People may hit a robot's emergency stop with the flat of the hand, here 200 N on a button mounted in a 3 mm plastic cover. This part backs the cover from inside so that the blow doesn't crack it. The cover's inner face is flat over a width of 355 mm, then curves away at both sides. Four 22 mm buttons sit on one line, 30 and 100 mm to each side of the middle; the outer two are the stops. Their threads reach 14 mm in from the cover's outer face, and each needs a nut 5 mm high and 27 across its flats.

The blow has to be spread from one button to the stiff, curved corners of the cover. A strip 340 mm long nearly fills the flat and ends 7.5 mm short of each curve. The buttons' threads leave 14 - 3 - 5 = 6 mm for it, so a thick bar is out, and stiffness must come from shape.

Aluminium sheet of 1.9 mm is laser-cut and bent into a channel 50 mm wide and 12 mm deep, with its flanges pointing away from the cover. Between the holes that is more than 40 times as stiff as the flat strip. The inside is about 46 mm wide, which leaves room to turn the nuts.

Four 22.3 mm holes take the buttons, whose own nuts clamp rail and cover together. The buttons alone aren't enough: a blow then pushes the rail inward, off the cover, so the 70 mm beyond each stop carry nothing, and the 77.5 mm from the stop's middle to the near curve are left to the bare plastic. So the rail has a 4.5 mm hole 160 mm to each side of the middle, for an M4 screw with its head outside the cover and its nut in the channel. These screws tie the rail's ends to the cover, 17.5 mm from each curve. The near screw takes 200 x 260 / 320 = 163 N, which is little for an M4. The cover's designer is asked for two 4.5 mm holes in line with them.

CAD program (CadQuery, mm):

```python
"""Button rail. A channel behind the plastic cover that takes a blow on either stop button; z = 0 is the cover's inner face."""

import cadquery as cq

LEFT, RIGHT = -1, 1
SIDES = (LEFT, RIGHT)
SHEET = 1.9
STOP_BUTTON_Y = 100
PUSH_BUTTON_Y = 30
END_SCREW_Y = 160  # M4 screws tie the rail's ends to the cover, or a blow would push them off it
BUTTON_YS = [s * y for y in (STOP_BUTTON_Y, PUSH_BUTTON_Y) for s in SIDES]
WIDTH, LENGTH, HEIGHT = 50, 2 * 170, 12


def bar(width, height, radius):
    """A bar along y that stands on the flanges' lower edges, with its two upper edges rounded."""
    return (
        cq.Workplane("XY", origin=(0, 0, -HEIGHT))
        .box(width, LENGTH, height, centered=(True, True, False))
        .edges("|Y and >Z")
        .fillet(radius)
    )


# The inside radius of the bends is one sheet thickness.
part = bar(WIDTH, HEIGHT, 2 * SHEET).cut(bar(WIDTH - 2 * SHEET, HEIGHT - SHEET, SHEET))

result = (
    part.faces(">Z")
    .workplane(origin=(0, 0, 0))
    .pushPoints([(0, y) for y in BUTTON_YS])
    .hole(22.3, SHEET)
    .faces(">Z")
    .workplane(origin=(0, 0, 0))
    .pushPoints([(0, s * END_SCREW_Y) for s in SIDES])
    .hole(4.5, SHEET)
)
```
